- Seals a blower against the air duct above it in a robot vacuum cleaner, at the intake and the outlet.
- Datum: centre of the intake, on the blower's flat top.
- Intake: round, 26 mm across, in both parts.
- Outlet: 17 × 17 mm with R2 corners, from x 31.5 to 48.5 and y 11.5 to 28.5 mm, in both parts. The blower's face extends 3 mm round it.
- The gap between blower and duct is 2 mm.
- The intake is 5 kPa below the room's pressure, so air from the outlet must not leak back to it.
- The blower stands on soft rubber rings. The seal must not push it down hard or carry its hum into the duct.
- Filtered, warm, dry air; 50,000 a year.

A soft seal suits a blower on rubber mounts, so this is polyurethane foam of about 5 kPa at 30% squeeze. It is die-cut from 3 mm sheet with an adhesive back and stuck to the blower. In the 2 mm gap it is squeezed by a third.

The intake has the full 5 kPa across it and gets a ring 5 mm wide. The outlet sees little pressure, and 3.2 mm covers the face around it.

An 8 mm web joins ring and frame. One piece is then placed in one move, and the two openings locate each other.

The foam covers some 850 mm², so it pushes on the blower with about 850 × 0.005 = 4 N, spread over ring and frame. A rubber sheet would press far harder at the same squeeze and pass on the hum.

CAD program (build123d, mm):

```python
"""Blower gasket. The centre of the intake, the brief's datum, lies at (24, -57, 0); z runs up from the blower's top."""

import math
from build123d import *

DRAFT = 0.6
FAN_AT = (24, -57)
FAN_EYE = 26
FAN_OUTLET = (55.5, 72.5, -45.5, -28.5)


def toward(start, length, angle):
    return start[0] + length * math.cos(math.radians(angle)), start[1] + length * math.sin(math.radians(angle))


def bearing_of(a, b):
    return math.degrees(math.atan2(b[1] - a[1], b[0] - a[0]))


def outline(*points):
    """A closed outline; a third number rounds that corner."""
    face = Face(Wire.make_polygon([(p[0], p[1], 0) for p in points]))
    for x, y, radius in (p for p in points if len(p) > 2):
        face = face.fillet_2d(radius, [face.vertices().sort_by_distance((x, y, 0))[0]])
    return face if face.normal_at().Z > 0 else -face


def rect(x0, x1, y0, y1, radius=0):
    return outline(*[(x, y, radius)[:3 if radius else 2] for x, y in ((x0, y0), (x1, y0), (x1, y1), (x0, y1))])


def disc(radius, at=(0, 0)):
    return Face(Wire.make_circle(radius, Plane((at[0], at[1], 0))))


def band(points, width):
    """A rib of that width along a line of points."""
    ways = [bearing_of(a, b) for a, b in zip(points, points[1:])]
    turns = [(a, (b - a + 180) % 360 - 180) for a, b in zip([ways[0], *ways], [*ways, ways[-1]])]
    left, right = ([toward(p, width / 2 / math.cos(math.radians(t / 2)), a + t / 2 + side) for p, (a, t) in zip(points, turns)] for side in (90, -90))
    return outline(*left, *reversed(right))


def merged(first, *rest):
    return first.fuse(*rest)


def drafted(sketches, z0, z1, draft=DRAFT, on=Plane.XY):
    """Extrusions from z0 to z1. The sketch holds at z0, and the sides lean in toward z1 by the draft."""
    solids, way = [], math.copysign(1, z1 - z0)
    for face in (f for s in (sketches if isinstance(sketches, list) else [sketches]) for f in s.faces()):
        solid = Solid.extrude(face.moved(Location((0, 0, z0))), (0, 0, z1 - z0))
        if draft:
            solid = solid.draft([f for f in solid.faces() if abs(f.normal_at().Z) < 0.5], Plane((0, 0, z0), z_dir=(0, 0, way)), draft)
        solids.append(solid.moved(on.location))
    return solids


def pad(sketches, z0, z1, draft=DRAFT, on=Plane.XY):
    add(drafted(sketches, z0, z1, draft, on))


def pocket(sketches, z0, z1, draft=DRAFT, on=Plane.XY):
    add(drafted(sketches, z0, z1, draft, on), mode=Mode.SUBTRACT)


x0, x1, y0, y1 = FAN_OUTLET
with BuildPart() as gasket:
    pad(merged(disc(FAN_EYE / 2 + 5, FAN_AT), rect(x0 - 3.2, x1 + 3.2, y0 - 3.2, y1 + 3.2, 3), band([FAN_AT, (x0, y0 + 2)], 8)), 0, 3, 0)
    pocket([disc(FAN_EYE / 2, FAN_AT), rect(x0, x1, y0, y1, 2)], -1, 4, 0)

result = gasket.part
```
